What we need is the running surface for an aluminium wheel on a robot that climbs steel ducts by magnetic pull.

The wheel has a cylindrical seat, 62 mm in diameter and 46 mm wide, between two rims of 65 mm. The running diameter must be 70 mm when new, because it sets the gap between the magnets and the steel. The rims must never touch the duct, even on a worn wheel.

A front wheel presses with about 165 N on plate and 400 N while passing a weld, and drives with up to 5.4 N m. The robot steers by skidding, so the surface is also dragged sideways. We count on a friction of 0.6 against painted or dusty steel, with now and then an oily film. Worn ones are replaced on the wheel. 160 a year; keep any tooling small and simple.

Friction, oil and scrubbing point to solid NBR rubber. A ring compression moulded in a two-part mould suits the volume, and its ribs run parallel to the axle so that it draws straight out.

The bore is 62 mm and the width 46 mm, to fill the seat. A solid layer 2.5 mm thick lies under 44 ribs, each 1.5 mm high, 3.2 mm wide at the root and 2.2 at the tip. At 70 mm diameter that is a pitch of 5 mm. The grooves are open at both ends, so dirt can leave.

With the ribs worn away the diameter is 67 mm, and the rims still clear the steel by 1 mm.

The ring is bonded to its seat. At 5.4 N m the bond carries 5,400 / 31 = 174 N over 8,960 mm², or 0.02 MPa. The friction of 0.6 has to be tested on dusty and oily steel.

CAD program (CadQuery, mm):

```python
"""Tread."""

import cadquery as cq

TREAD_D, TREAD_W, RIBS, RIB_H, RIB_ROOT_W, RIB_TIP_W = 70, 46, 44, 1.5, 3.2, 2.2
TREAD_SEAT_D = 62

root, tip = TREAD_D / 2 - RIB_H, TREAD_D / 2

rib = (
    cq.Workplane("XY")
    .polyline([
        (root - 0.1, -RIB_ROOT_W / 2),
        (tip, -RIB_TIP_W / 2),
        (tip, RIB_TIP_W / 2),
        (root - 0.1, RIB_ROOT_W / 2),
    ])
    .close()
    .extrude(TREAD_W)
)
ribs = (
    cq.Workplane("XY")
    .polarArray(0, 0, 360, RIBS)
    .eachpoint(lambda loc: rib.val().moved(loc))
)

tread = (
    cq.Workplane("XY")
    .circle(root)
    .circle(TREAD_SEAT_D / 2)
    .extrude(TREAD_W)
    .union(ribs)
)

result = tread
```
